Seven flooded thruster motors per drone, so 280 a year of this: the fixed core that carries stator and shaft bushes and bolts to the duct's pod. Seawater fills everything.

Datum: the rear face of the pod's floor, on the shaft axis. The floor is 3 mm thick with a 16.2 mm centre hole, and M3 screws come through it on a 14 mm radius at 60, 180 and 300°. The pod is 42 mm in diameter; the propeller starts 6 mm behind the datum.

The stator has a 12.05 mm bore, is 36 long, and begins 6.5 behind the datum. Its 6 mm lead leaves forward at 12 mm radius, 0°, and can't be unplugged from the stator; the plug at its far end is fitted after the lead has passed through base and duct. Two bushes, 8.08 outside with 12 mm flanges, seat 3 mm in front of the datum and 43 behind. A zinc button with an M3 screw sits at 13 mm radius, 120°.

Torque peaks at 0.9 N m, thrust at 70 N.

Bushes and stator must share one axis, or the rotor rubs. So the piece is turned, with the stator's seat and both bush seats cut in one chucking. Aluminium 6061 also carries the winding's heat into the water. It is hard anodised, except on the zinc button's seat and in the threads: these are masked, since the zinc protects the piece only through bare metal.

A flange of 42 x 5 mm bolts to the pod and stays 1 mm clear of the propeller. A 16 mm spigot centres it in the floor's hole.

Behind the flange runs a 12 mm tube with an 8 mm bore, which leaves a 2 mm wall. The stator is bonded on. At peak torque the glue sees 900 / (6 x π x 12 x 36) = 0.11 MPa. The tube ends 0.5 mm beyond the stator, so the rear bush's flange stands free.

The lead could be threaded through a closed hole before it gets its plug, but a 6.6 mm slot that runs in from the rim spares that: the lead is laid in from the side as the stator goes on. Chamfers lead the bushes in.

CAD program (build123d, mm):

```python
"""Motor base. z runs forward along the shaft; the brief's datum, the rear face of the pod's floor, lies at z = 19."""

import math
from build123d import *

BELOW = (Align.CENTER, Align.CENTER, Align.MAX)
LEAD_IN = 0.5
POD_D = 42
POD_Z = 19
POD_FLOOR = 3
STACK_L = 30
END_TURNS = 3
STATOR_Z = 12.5
LEAD_R = 12
LEAD_D = 6
STATOR_L = STACK_L + 2 * END_TURNS
BASE_T, TUBE_D, TUBE_END, BASE_PILOT, BASE_SCREW_R = 5, 12, STATOR_Z - STATOR_L - 0.5, 16, 14
BASE_Z, BASE_TOP = POD_Z - BASE_T, POD_Z + POD_FLOOR
BASE_SCREW_ANGLES = (60, 180, 300)
LEAD_SLOT_W, BASE_ANODE_R, BASE_ANODE_ANGLE = LEAD_D + 0.6, 13, 120
BUSH_D = 8


def polar(radius, angle, z=0):
    return Vector(radius * math.cos(math.radians(angle)), radius * math.sin(math.radians(angle)), z)


def half_section(*points):
    """The half section of a round piece through (r, z); a third figure is the radius of an arc to that point, positive if it bulges outward on the way up."""
    with BuildSketch(Plane.XZ) as sketch:
        with BuildLine():
            for a, b in zip(points, (*points[1:], points[0])):
                if len(b) > 2:
                    RadiusArc(a[:2], b[:2], -b[2])
                else:
                    Line(a[:2], b[:2])
        make_face()
    return sketch.sketch


def hole(d, depth):
    Cylinder(d / 2, depth, align=BELOW, mode=Mode.SUBTRACT)


BASE_ANODE = polar(BASE_ANODE_R, BASE_ANODE_ANGLE, POD_Z)
BASE_TUBE = [(TUBE_D / 2 - 0.3, TUBE_END), (TUBE_D / 2, TUBE_END + 0.3), (TUBE_D / 2, STATOR_Z), (BASE_PILOT / 2, STATOR_Z), (BASE_PILOT / 2, BASE_Z), (POD_D / 2 - 0.3, BASE_Z), (POD_D / 2, BASE_Z + 0.3), (POD_D / 2, POD_Z)]
BASE_TAPS = [*[polar(BASE_SCREW_R, angle, POD_Z) for angle in BASE_SCREW_ANGLES], BASE_ANODE]
BASE_SPIGOT = [(BASE_PILOT / 2, POD_Z), (BASE_PILOT / 2, BASE_TOP - LEAD_IN), (BASE_PILOT / 2 - LEAD_IN, BASE_TOP)]

with BuildPart() as base:
    revolve(half_section((BUSH_D / 2, TUBE_END + 0.3), (BUSH_D / 2 + 0.3, TUBE_END), *BASE_TUBE, *BASE_SPIGOT, (BUSH_D / 2 + 0.3, BASE_TOP), (BUSH_D / 2, BASE_TOP - 0.3)), Axis.Z)
    with Locations(*BASE_TAPS):
        hole(3, BASE_T)
    with BuildSketch(Plane.XY.offset(BASE_Z)):  # open to the rim: the stator goes on with its lead
        SlotCenterPoint((POD_D / 2, 0), (LEAD_R + 0.2, 0), LEAD_SLOT_W)
    extrude(amount=BASE_T, mode=Mode.SUBTRACT)

result = base.part
```
